- Closes the waste bottle of a plate washer and holds its two hose elbows. The user pulls it out by hand at each emptying.
- Datum: the neck's axis at its mouth. The neck is bored to 42 mm for a depth of 16 mm.
- Elbow stems: 30 mm long, 7.6 mm across, tapering to 6.4 mm at the tip. One stands 5 mm right and 9 mm forward of the axis, for suction; the other 5 mm left and 9 mm back, for waste.
- Below the waste stem, and touching it, hangs a tube 7.5 mm across and 50 mm long, held by this part alone. It must end 35 mm below the suction opening, so that air doesn't pull the waste along.
- The bottle is under up to 0.6 bar of vacuum, and all joints must be airtight.
- Contact with salt buffer and dilute disinfectant.
- 1,500 a year.

A tapered rubber plug suits a vacuum bottle: 0.06 MPa on the neck's 1,385 mm² pulls it inward with 83 N, which tightens the seal.

It widens from 42 mm to 46.6 mm. Set 14 mm deep, it would be 43.4 mm wide at the mouth, so the neck squeezes it by 1.4 mm. The other 31 mm stand out for the hand.

The height follows from the waste tube. Stem and tube reach 30 + 50 = 80 mm down from the top, and the suction hole opens at the underside, so 80 - 35 = 45 mm. The lowest 15 mm of the waste hole grip the tube.

Both holes are 7 mm, stretched by 0.6 mm over the stems and 0.5 mm over the tube, so they seal without clamps.

EPDM withstands buffer and disinfectant. The plug is compression moulded: the taper releases it, and two pins in the upper half form the holes.

CAD program (CadQuery, mm):

```python
"""Stopper. z = 0 is its top, 31 mm above the neck's mouth."""

import cadquery as cq

STOPPER_H = 45
STOPPER_D = (42, 46.6)
STOPPER_HOLES = [(5, -9), (-5, 9)]


stopper = (
    cq.Workplane("XZ")
    .polyline(
        [
            (0, -STOPPER_H),
            (STOPPER_D[0] / 2, -STOPPER_H),
            (STOPPER_D[1] / 2, 0),
            (0, 0),
        ]
    )
    .close()
    .revolve(360, (0, 0), (0, 1))
    .edges("%CIRCLE")
    .fillet(1)
    .faces(">Z")
    .workplane(origin=(0, 0, 0))
    .pushPoints(STOPPER_HOLES)
    .hole(7)
)

result = stopper
```
